A gearhead hangs on a shaft by its hollow bore and would spin with it. Design the arm that stops it.

Datum: the shaft's axis and the gearhead's flat face. The face is 90 mm high and reaches 45 to the front of the axis and 60 to the back, with four M8 threads on a 64 mm square round the axis. A rotating sleeve of 30 diameter ends flush with it, and the 20 mm shaft goes on through. The fixed steel plate that takes the torque lies 46 behind the face. It has two M8 threads, 102 from the axis toward the back, 25 above and below shaft level.

Between the two stands the shaft's bearing housing. It reaches 57 from the axis and 33 off the fixed plate. Other bolt heads on that plate begin 128 from the axis.

The peak torque is 104 N m, either way, with frequent reversals. One per machine, 100 a year.

The arm has to pass round the bearing housing and drop 46 mm to the fixed plate, so it is a Z: 5 mm S235, laser cut, bent twice and zinc plated.

One end lies on the gearhead with four 9 mm holes and a 34 mm hole, which clears the rotating sleeve by 2 mm all round. The step stands 68 mm from the axis and passes the housing by 9 mm. The foot ends at 120, before the next bolt heads.

At 102 mm from the axis, 104 N m becomes 1,020 N, shared by two M8 screws. The 46 mm step makes that force twist the plate as well. If the plate alone took it, the shear stress would be 3 x 1,020 x 46 / (84 x 5²) = 67 MPa, about half of the 136 MPa at which the steel yields in shear. Frequent reversals allow less: about 0.3 x 360 = 108 MPa, or 86 MPa with a fifth off for the rolled skin and cut edges. The plate still holds, at 78% of that. The 84 mm width also surrounds the gearhead's screws.

The part in FreeCAD (millimetres):

```python
"""Torque plate. z = 0 is the gearhead's face; z, here called UP, runs along the shaft into the gearhead, x points to the back and y is upward. The foot lies on the fixed plate."""

import FreeCAD as App
import Part
from FreeCAD import Vector

UP = Vector(0, 0, 1)
BOTH = (-1, 1)
CLEAR = {2.5: 2.9, 3: 3.4, 4: 4.5, 5: 5.5, 6: 6.6, 8: 9, 10: 11}  # clearance holes
CELL = 30
WIDTH = 820
HALF = WIDTH / 2
INSIDE = HALF - CELL
UPRIGHT_FACE = INSIDE - CELL
HEAD_PLATE_T = 10
GEAR_X = -294
GEAR_SIDE = 90
GEAR_BOLTS = 64
TORQUE_T, TORQUE_H, TORQUE_STEP, TORQUE_END = 5, 84, 68, 120  # along the plate from the shaft
TORQUE_SCREWS = [(102, s * 25) for s in BOTH]


def square(side, other=None):
    return [(s * side / 2, t * (other or side) / 2) for s in BOTH for t in BOTH]


def bore(shape, d, starts, way, depth):
    return shape.cut([Part.makeCylinder(d / 2, depth, Vector(*start), way) for start in starts])


def round_bends(shape, r, corners):
    """Rounds the edges across the sheet that run through the (x, z) corners."""
    middles = [Vector(x, 0, z) for x, z in corners]
    edges = [e for e in shape.Edges if any(e.CenterOfMass.distanceToPoint(m) < 0.01 for m in middles)]
    return shape.makeFillet(r, edges)


TORQUE_OFFSET = UPRIGHT_FACE - HEAD_PLATE_T + GEAR_X

t = TORQUE_T
front, back = TORQUE_STEP - t / 2, TORQUE_STEP + t / 2
inner = [(front, -t), (back, t - TORQUE_OFFSET)]
outer = [(back, 0), (front, -TORQUE_OFFSET)]
section = [
    (-GEAR_SIDE / 2, 0),
    outer[0],
    inner[1],
    (TORQUE_END, t - TORQUE_OFFSET),
    (TORQUE_END, -TORQUE_OFFSET),
    outer[1],
    inner[0],
    (-GEAR_SIDE / 2, -t),
]
points = [Vector(x, -TORQUE_H / 2, z) for x, z in section]
plate = Part.Face(Part.makePolygon(points + points[:1])).extrude(Vector(0, TORQUE_H, 0))

# bent to an inside radius of one thickness
plate = round_bends(plate, t, inner)
plate = round_bends(plate, 2 * t, outer)

plate = bore(plate, 34, [(0, 0, 0)], -UP, t)
plate = bore(plate, CLEAR[8], [(x, y, 0) for x, y in square(GEAR_BOLTS) + TORQUE_SCREWS], -UP, TORQUE_OFFSET)

result = plate
Part.show(result)
```
